- Keeps plates, links and an axle in place along 2 mm steel shafts in a toy. One kind must serve all sixteen places.
- A child pushes it on by hand, without tools, and can slide it to adjust it or take it off again.
- It retains wooden pieces 2 mm thick that turn on the shaft in 2.25 mm holes.
- The tightest places along a shaft are 3.6 mm, between a plate and a rubber band, and 3.7 mm, between a boss and a link. The turning piece needs a little play there.
- Sideways loads are light, from the pieces' own weight and wobble.
- It should be easy to spot on a carpet.
- Needed: 800,000 a year.

The grip has to come from the piece itself, so I make it a plain sleeve of thermoplastic elastomer. Its 1.7 mm bore stretches by 18% over the 2 mm shaft. That holds against light side loads and still lets a child slide it. A hard collar would need a set screw.

The length follows from the tightest places: 3.5 mm leaves 0.1 mm beside the plate and 0.2 mm beside the link. The outside is 5 mm, so the collar reaches almost 1.4 mm beyond the edge of a 2.25 mm hole all round and can't slip into it.

All edges have a 0.3 mm chamfer, at the bore too, which leads the shaft in from either end. So there is no wrong way round. At 800,000 a year it is moulded, in bright orange, parted round its middle.

The part in CadQuery (millimetres):

```python
"""Collar."""

import cadquery as cq

LEAD_IN = 0.3
COLLAR_D, COLLAR_L, COLLAR_BORE = 5, 3.5, 1.7  # soft sleeves, stretched onto their shafts and set by hand

collar = (
    cq.Workplane("XY")
    .cylinder(COLLAR_L, COLLAR_D / 2)
    .faces(">Z")
    .workplane()
    .hole(COLLAR_BORE)
    .edges("%CIRCLE")
    .chamfer(LEAD_IN)
)

result = collar
```
